Motor tube, wing joiner and tail boom of a 1.17 kg aeroplane meet in a two-part frame. Design the starboard half. Datum in mm: x to port, y aft from the wing's leading edge, z up from the motor tube's axis.

- Port half: x 0. M2.5 bolts: (y 32, z −19), (80, −19), (80, −4).
- Side plate: x −9, y 24 to 88.
- Foam body round the frame: front at y −31; a deck lies over the frame at z 4, y 76 to 122.
- Motor tube: 22 diameter, ends at y 22.5; 15 N pull, 0.31 N m. A 2.4 rivet at y −22, 25° above horizontal.
- Joiner: 8 diameter, at (55, 8); 20 N lift, 300 out on each wing.
- Boom: 14 diameter, coaxial, from y 160; side notch 2 wide, its first 8 free.
- Boom socket: bore 16.3, y 204 to 214.
- Connector: 11 diameter, flats 9.6 apart, y 150 to 160.
- Wires: down at y 38 to 74, up at y 113; wing plug 11 × 5 at (136, 5.5).
- 3,000 a year.

Three tubes in two directions need long seats in a light, stiff piece. I injection-mould it in PA6-GF30 as a shell with 1.1 mm walls, open at x 0, so that each lengthwise tube lies in a half-round seat and is closed in by the other half.

The motor tube's seat runs from y −33 to 22.5, 55.5 mm, or two and a half diameters. Motor torque comes to 0.31 / 0.011 = 28 N at the tube's surface, shared by glue and rivets. The boom's seat is 54 mm long, and a key 1.8 mm wide enters its notch, so the tail cannot turn.

An 11 mm boss surrounds the joiner, and a 9 mm wide web ties it to the roof. Smaller bosses carry the bolts, so that tightening them does not crush the hollow.

The walls have 1° of draft. An open duct in the floor passes the wires, and the side has a window. The rivet's hole slants across the mould's pull, so it is drilled afterwards.

The part in build123d (millimetres):

```python
"""Frame right."""

import math
from build123d import *

SPINE_FRONT = -31
GLUE = 0.1  # added to diameters and widths for the bond, half of it on each side
DRAFT, SHUT_OFF = 1, 4  # of walls; of faces on which the halves of a mould shut
TUBE_D, TUBE_BACK = 22, 22.5
RIVET_Y = -22
RIVET_UP = 25
RIVET_HOLE = 2.5
FRAME = [(22.5, -26), (22.5, 12.4), (44, 15.5), (66, 15.5), (72, 4), (124, 4), (130, 10), (146, 10), (150, 8.5), (150, -8.5), (100, -16), (92, -26)]
FRAME_HALF, FRAME_WALL, FRAME_CORNER, FRAME_NOSE = 9, 1.1, 2, SPINE_FRONT - 2  # its nose shows as a ring round the tube
FRAME_BOLTS = [(32, -19), (80, -19), (80, -4)]
FRAME_DUCT, FRAME_WINDOW = (38, 74), (40, 72, -21, -4, 5)
FRAME_MIDDLE = (96, -5)  # of its side, in y and z
PLATE_FRONT = 24
JOINER_D = 8
SPAR_Y, SPAR_Z = 55, 8
PLUG_Y, PLUG_Z, PLUG = 136, 5.5, (9, 11, 5)
BOOM_D = 14
BOOM_FRONT = 160
BOOM_KEY = 8
BOOM_NOTCH = 2
SOCKET_FLATS = 9.6
BOOM_SLEEVE = BOOM_D + 2 * FRAME_WALL  # the frame's tail, on whose end the socket is glued
SOCKET_STEP = 214
GPS_LEAD_Y = 113


def block(x0, x1, y0, y1, z0, z1):
    return Solid.make_box(x1 - x0, y1 - y0, z1 - z0, Plane((x0, y0, z0)))


def rod_x(d, x0, x1, y, z):
    return Solid.make_cylinder(d / 2, x1 - x0, Plane((x0, y, z), z_dir=(1, 0, 0)))


def rod_y(d, y0, y1, x=0, z=0):
    return Solid.make_cylinder(d / 2, y1 - y0, Plane((x, y0, z), x_dir=(-1, 0, 0), z_dir=(0, 1, 0)))


def rod_z(d, z0, z1, x=0, y=0):
    return Solid.make_cylinder(d / 2, z1 - z0, Plane((x, y, z0)))


def corners(a0, a1, b0, b1):
    return [(a0, b0), (a1, b0), (a1, b1), (a0, b1)]


def prism(plane, points, start, end, radius=0, grow=0, draft=0):
    """A polygon on a plane, its corners rounded, extruded along the plane's normal; a point's third number is its own radius."""
    flat = [p[:2] for p in points]
    if sum(a[0] * b[1] - a[1] * b[0] for a, b in zip(flat, flat[1:] + flat[:1])) < 0:
        flat.reverse()
    with BuildPart() as body:
        with BuildSketch(plane.offset(start)) as outline:
            Polygon(*flat, align=None)
            for p in points:
                if r := p[2] if len(p) > 2 else radius:
                    fillet(outline.vertices().sort_by_distance((p[0], p[1], 0))[0], r)
            if grow:
                offset(amount=grow, kind=Kind.INTERSECTION)
        extrude(amount=abs(end - start), dir=plane.z_dir * math.copysign(1, end - start), taper=draft)
    return body.part.solid()


def rounded(solid, way, radius, *more):
    """The solid with the edges of its end toward that way rounded, and these others with them."""
    return solid.fillet(radius, [*solid.faces().sort_by(Axis((0, 0, 0), way))[-1].edges(), *more])


def turned(profile):
    """A profile of (diameter, z) points, revolved about z."""
    with BuildPart() as body:
        with BuildSketch(Plane.XZ):
            Polygon(*[(d / 2, z) for d, z in profile], align=None)
        revolve(axis=Axis.Z)
    return body.part


def drilled(at, along, d, depth):
    """The hole that a twist drill leaves, from 1 ahead of the place where it starts."""
    return Plane(at, z_dir=along).location * turned([(0, -1), (d, -1), (d, depth), (0, depth + 0.3 * d)])


def facing(at, z_dir, x_dir=None):
    return Plane(at, x_dir=x_dir, z_dir=z_dir).location


def starboard(place, symmetric="z"):
    """The mirror image of a place, for a piece that is symmetric across its own x, y or z."""
    plane = Plane(place)
    origin, x, z = (Vector(-v.X, v.Y, v.Z) for v in (plane.origin, plane.x_dir, plane.z_dir))
    return facing(origin, -z if symmetric == "z" else z, -x if symmetric == "x" else x)


RIVET_WAY = Vector(math.cos(math.radians(RIVET_UP)), 0, math.sin(math.radians(RIVET_UP)))
RIVET_PLACE = facing(Vector(0, RIVET_Y, 0) + RIVET_WAY * (TUBE_D / 2 + FRAME_WALL), RIVET_WAY)


def frame_hole(side=1):
    place = RIVET_PLACE if side > 0 else starboard(RIVET_PLACE, "x")
    return place.position, -Plane(place).z_dir, RIVET_HOLE, 3


def sprue_hole(side=1):
    """It takes the moulding's sprue away with it"""
    return (side * (TUBE_D / 2 + FRAME_WALL), *FRAME_MIDDLE), (-side, 0, 0), 3, 5


def frame_rooms():
    """The hollow of a frame half with its duct, round the bosses; then the seats of the tubes and the ways for the wires."""
    back, floor = FRAME[8][0], FRAME_HALF - FRAME_WALL
    with BuildPart() as hollow:
        add([prism(Plane.YZ, FRAME, 0, floor, FRAME_CORNER, -FRAME_WALL, DRAFT), prism(Plane.YZ, corners(*FRAME_DUCT, -30, -20), 0, floor, draft=SHUT_OFF)])
        for d, (y, z) in [(JOINER_D + 3, (SPAR_Y, SPAR_Z)), *[(5.4, bolt) for bolt in FRAME_BOLTS]]:
            add(Solid.make_cone(d / 2, d / 2 + 0.15, FRAME_HALF - 1, Plane((0, y, z), z_dir=(1, 0, 0))), mode=Mode.SUBTRACT)
        add(prism(Plane.YZ, corners(SPAR_Y - 4.5, SPAR_Y + 4.5, SPAR_Z, FRAME[2][1]), FRAME_HALF - 1, 0, draft=DRAFT), mode=Mode.SUBTRACT)  # ties the joiner's boss to the roof
    return [rounded(hollow.part.solid(), (1, 0, 0), FRAME_WALL / 2),
            rod_y(TUBE_D + GLUE, FRAME_NOSE - 1, TUBE_BACK), rod_y(BOOM_D + 0.15, BOOM_FRONT, SOCKET_STEP + 1), rod_y(11.1, back, BOOM_FRONT) & block(-9, (SOCKET_FLATS + GLUE) / 2, 0, 200, -9, 9),
            rod_y(13, TUBE_BACK, PLATE_FRONT + 1), rod_y(8, back - 3, back), rod_z(6, 0, 10, 0, GPS_LEAD_Y)]


def make_frame_left(holes=True):
    hollow, *ways = frame_rooms()
    with BuildPart() as frame:
        add(rounded(prism(Plane.YZ, FRAME, 0, FRAME_HALF, FRAME_CORNER, draft=DRAFT), (1, 0, 0), 1.5 * FRAME_WALL))
        add([rod_y(TUBE_D + 2 * FRAME_WALL, FRAME_NOSE, PLATE_FRONT), rod_y(BOOM_SLEEVE, FRAME[8][0] - FRAME_WALL, SOCKET_STEP)])
        add([block(-20, 0, -50, 250, -40, 40), hollow], mode=Mode.SUBTRACT)
        for passage in ways:
            add(passage, mode=Mode.SUBTRACT)
        add(block(6.15, BOOM_D / 2 + 0.5, BOOM_FRONT, BOOM_FRONT + BOOM_KEY - 0.5, 0.1 - BOOM_NOTCH / 2, BOOM_NOTCH / 2 - 0.1))  # keys the boom
        add([rod_x(JOINER_D + GLUE, -1, 20, SPAR_Y, SPAR_Z), plug_window(FRAME_HALF - 2 * FRAME_WALL, FRAME_HALF + 1, 0.3, -DRAFT), *[rod_x(2.7, -1, 20, y, z) for y, z in FRAME_BOLTS]], mode=Mode.SUBTRACT)
        add(prism(Plane.YZ, corners(*FRAME_WINDOW[:4]), FRAME_HALF + 1, 1, FRAME_WINDOW[4], draft=DRAFT), mode=Mode.SUBTRACT)
        if holes:
            add([drilled(*frame_hole()), drilled(*sprue_hole())], mode=Mode.SUBTRACT)
    return frame.part


def plug_window(start, end, grow, draft=DRAFT):
    """The root plug's outline, grown, from one x to another."""
    return prism(Plane.YZ, corners(PLUG_Y - PLUG[1] / 2, PLUG_Y + PLUG[1] / 2, PLUG_Z - PLUG[2] / 2, PLUG_Z + PLUG[2] / 2), start, end, grow=grow, draft=draft)


holes = True
part = make_frame_left(holes)

with BuildPart() as other:
    mirror(part, about=Plane.YZ)

result = other.part
```
